Below a robot's elbow, two cheeks come down from the joint and a rotary actuator that twists the forearm hangs underneath. This part ties them together. Distances are below the elbow's axis.

- Cheeks: 10 mm thick, inner faces 57 mm apart, ending at 79 mm. Each has two M5 threads in its end, 16 mm fore and aft of the middle.
- Actuator: 76 mm flange at 85 mm, with four clearance holes for M4 on a 66 mm circle, at 45°.
- A 95 mm sleeve round the actuator hangs from two M4 inserts, 43 mm fore and aft.
- The elbow's housing turns above and sweeps a radius of 40 mm.
- A 3 mm cable comes down inside one cheek to 58 mm, and goes on through the actuator's hollow centre.
- Bending: 54 N m at peak.
- Visible; 40 a year.

The cheeks end only 6 mm above the actuator's flange, and a 6 mm plate would give the M4 threads only 1.5 diameters of aluminium. So I put a block on the plate, between the cheeks, and mill both from one piece of 6061. The actuator's four threads run 11 mm deep, up into the block.

The block is 57 mm wide, so both cheeks seat against its sides. It stops 42 mm below the axis, 2 mm clear of the turning housing. Four M5 screws come up from below, countersunk because the flange covers that face. Bending loads each with 54 N m / (2 × 32 mm) = 0.84 kN.

A 50 mm bore takes out about 210 g and leads the cable down, and a 16 mm side hole lets it in from the cheek. The disc is 97 mm across, 1 mm proud of the sleeve all round.

The part in OpenSCAD (millimetres):

```openscad
// Elbow base.

$fn = 96;

ELBOW_CHEEK = [28.5, 38.5];
BASE_D = 97;
BASE_Z = [-85, -79];
BASE_BLOCK = [30, -42];
CHEEK_SCREWS = [-16, 16];
BAND_SCREWS = [[-43, 0], [43, 0]];
TWISTER_SCREW_CIRCLE = 66;
SUNK_HEAD = 2.24;  // ISO 10642: head diameter over thread diameter
M4_PITCH = 0.7;
M4_CLEARANCE = 4.5;
M5_CLEARANCE = 5.5;

low = BASE_Z[0];
top = BASE_Z[1];
cheek_y = (ELBOW_CHEEK[0] + ELBOW_CHEEK[1]) / 2;
eps = 0.01;

// Blind threads, drilled three pitches deeper.
module tapped(m, pitch, depth) {
    translate([0, 0, -eps])
        cylinder(d = m, h = depth + eps);
    translate([0, 0, -eps])
        cylinder(d = m - pitch, h = depth + 3 * pitch + eps);
}

// Clearance holes, countersunk for ISO 10642.
module sunk(m, clearance, depth) {
    rim = SUNK_HEAD * m / 2;
    r = clearance / 2;
    rotate_extrude()
        polygon([
            [0, -eps], [rim, -eps], [rim, 0], [r, rim - r],
            [r, depth + eps], [0, depth + eps]
        ]);
}

module elbow_base() {
    difference() {
        union() {
            translate([0, 0, low])
                cylinder(d = BASE_D, h = top - low, $fn = 192);
            translate([-BASE_BLOCK[0], -ELBOW_CHEEK[0], top - eps])
                cube([2 * BASE_BLOCK[0], 2 * ELBOW_CHEEK[0], BASE_BLOCK[1] - top + eps]);
        }

        translate([0, 0, low - eps])
            cylinder(d = 50, h = BASE_BLOCK[1] - 3 - low + eps, $fn = 192);

        // cable way
        translate([0, 0, -58])
            rotate([-90, 0, 0])
                cylinder(d = 16, h = ELBOW_CHEEK[0] + eps);

        for (x = CHEEK_SCREWS, y = [-cheek_y, cheek_y])
            translate([x, y, low])
                sunk(5, M5_CLEARANCE, top - low);

        for (p = BAND_SCREWS)
            translate([p[0], p[1], top])
                mirror([0, 0, 1])
                    sunk(4, M4_CLEARANCE, top - low);

        for (a = [45 : 90 : 315])
            rotate([0, 0, a])
                translate([TWISTER_SCREW_CIRCLE / 2, 0, low])
                    tapped(4, M4_PITCH, 11);
    }
}

elbow_base();
```
